Each side frame of a small table-top conveyor is a rectangle of pinned beams, and it needs a brace so that it can't lean over lengthways. The brace is pinned at one hole of the top beam and one hole of the base runner, which lies 32 mm further along and 48 mm lower. An upright beam 7.4 mm wide stands in the same 8 mm layer, centred 8 mm beyond the lower pin. The pins are 4.95 mm friction pins for 4.9 mm holes. The owner rebuilds his modules and wants the holes next to the upright to fall on the frame's 8 mm grid. Allow for a push of 10 N lengthways at the top beam, all taken by one brace. Two are needed in total, for indoor use.

The straight line between the two pins is √(32² + 48²) = 57.7 mm, which is no whole number of 8 mm pitches. A bend solves that. Five pitches along a 3-4-5 slope go 32 mm across and 24 mm down, and three more go straight down to the runner. The elbow and the lower leg's holes then fall on the frame's grid. At 7.4 mm wide, the lower leg passes the upright with 0.6 mm to spare.

The bend costs some strength. A 10 N push puts 18 N along the line between the pins, and the elbow stands 13.3 mm off it. That is 240 N mm on a section of about 46 mm³ through a hole, or some 5 MPa, plus 1 MPa of direct load. PA12 carries this easily.

The beam is printed flat in nylon powder, 7.8 mm thick, and its nine holes are reamed to 4.9 mm.

The model, in FreeCAD:

```python
"""Bent beam, drawn lying along its longer leg: the hole for the top beam's pin is at the origin, the five-pitch leg runs along x, and the leg that hangs down in the frame turns off toward +y."""

import math
import FreeCAD as App
import Part
from FreeCAD import Vector

M = 8  # module: pitch of holes and studs
PLAY = 0.2  # between neighbouring elements
BEAM_W = 7.4
BEAM_T = M - PLAY
HOLE_D = 4.9  # system pin hole
CBORE_D, CBORE_H = 6.2, 0.8  # takes a pin's collar or lip
LEAD_IN = 0.3
HOLE_LEAD_IN = 0.5  # depth of the chamfer at a pin hole's mouth
SLEEVE_D = 6.9  # wall that the cores leave round a hole
CORE_W, CORE_DEPTH = 5.0, 1.5  # shallow, so that the powder brushes out
BEND = math.degrees(math.atan2(4, 3))  # bent beams follow the 3-4-5 triangle


def polar(radius, angle, centre=Vector(0, 0, 0)):
    return centre + Vector(radius * math.cos(math.radians(angle)), radius * math.sin(math.radians(angle)), 0)


def heading(start, end):
    return math.degrees(math.atan2(end.y - start.y, end.x - start.x))


def row(count, angle=0, start=Vector(0, 0, 0)):
    """Centres of a straight row of holes."""
    return [polar(k * M, angle, start) for k in range(count)]


def turned(profile):
    """A solid of revolution about z from (radius, z) points."""
    points = [Vector(r, 0, z) for r, z in profile]
    face = Part.Face(Part.makePolygon(points + points[:1]))
    return face.revolve(Vector(0, 0, 0), Vector(0, 0, 1), 360)


def pin_hole(length=BEAM_T, d=HOLE_D):
    """The room of a pin hole about z = 0, counterbored and chamfered from both faces."""
    half, floor = length / 2, length / 2 - CBORE_H
    side = [(0, half), (CBORE_D / 2, half), (CBORE_D / 2, floor), (d / 2 + LEAD_IN, floor), (d / 2, floor - HOLE_LEAD_IN)]
    return turned(side + [(r, -z) for r, z in reversed(side)])


def beam_cores():
    """The two waisted pockets between neighbouring holes, one from each face; at the face they open into the counterbores."""
    floor = BEAM_T / 2 - CBORE_H
    bottom = BEAM_T / 2 - CORE_DEPTH
    width = M - HOLE_D + 2 * LEAD_IN
    mouth = Part.makeBox(width, CORE_W, CBORE_H, Vector(-width / 2, -CORE_W / 2, floor))
    waist = Part.makeBox(M / 2, CORE_W, CORE_DEPTH - CBORE_H, Vector(-M / 4, -CORE_W / 2, bottom))
    for x in (-M / 2, M / 2):
        waist = waist.cut(Part.makeCylinder(SLEEVE_D / 2, M, Vector(x, 0, 0)))
    core = mouth.fuse(waist).removeSplitter()
    return core.Solids + core.mirror(Vector(0, 0, 0), Vector(0, 0, 1)).Solids


def beam_outline(first, second):
    """The outline round two legs, the second turning off to the left at the end of the first."""
    r = BEAM_W / 2
    start, corner, end = first[0], first[-1], second[-1]
    a, b = heading(start, corner), heading(corner, end)
    middle = (a + b) / 2
    inner = polar(r / math.cos(math.radians((b - a) / 2)), middle + 90, corner)
    edges = [
        Part.LineSegment(polar(r, a - 90, start), polar(r, a - 90, corner)),
        Part.Arc(polar(r, a - 90, corner), polar(r, middle - 90, corner), polar(r, b - 90, corner)),
        Part.LineSegment(polar(r, b - 90, corner), polar(r, b - 90, end)),
        Part.Arc(polar(r, b - 90, end), polar(r, b, end), polar(r, b + 90, end)),
        Part.LineSegment(polar(r, b + 90, end), inner),
        Part.LineSegment(inner, polar(r, a + 90, start)),
        Part.Arc(polar(r, a + 90, start), polar(r, a + 180, start), polar(r, a - 90, start)),
    ]
    return Part.Face(Part.Wire([edge.toShape() for edge in edges]))


def beam(first, second):
    """A studless beam through two rows of holes along z."""
    outline = beam_outline(first, second)
    outline.translate(Vector(0, 0, -BEAM_T / 2))
    part = outline.extrude(Vector(0, 0, BEAM_T))

    hole = pin_hole()
    part = part.cut([hole.translated(place) for place in first + second[1:]])

    pockets = beam_cores()
    cores = []
    for leg in (first, second):
        for a, b in zip(leg, leg[1:]):
            place = App.Placement((a + b) * 0.5, App.Rotation(Vector(0, 0, 1), heading(a, b)))
            cores += [pocket.transformed(place.toMatrix()) for pocket in pockets]
    return part.cut(cores).removeSplitter()


BENT_LEGS = (row(6), row(4, BEND, Vector(5 * M, 0, 0)))

result = beam(*BENT_LEGS)
Part.show(result)
```
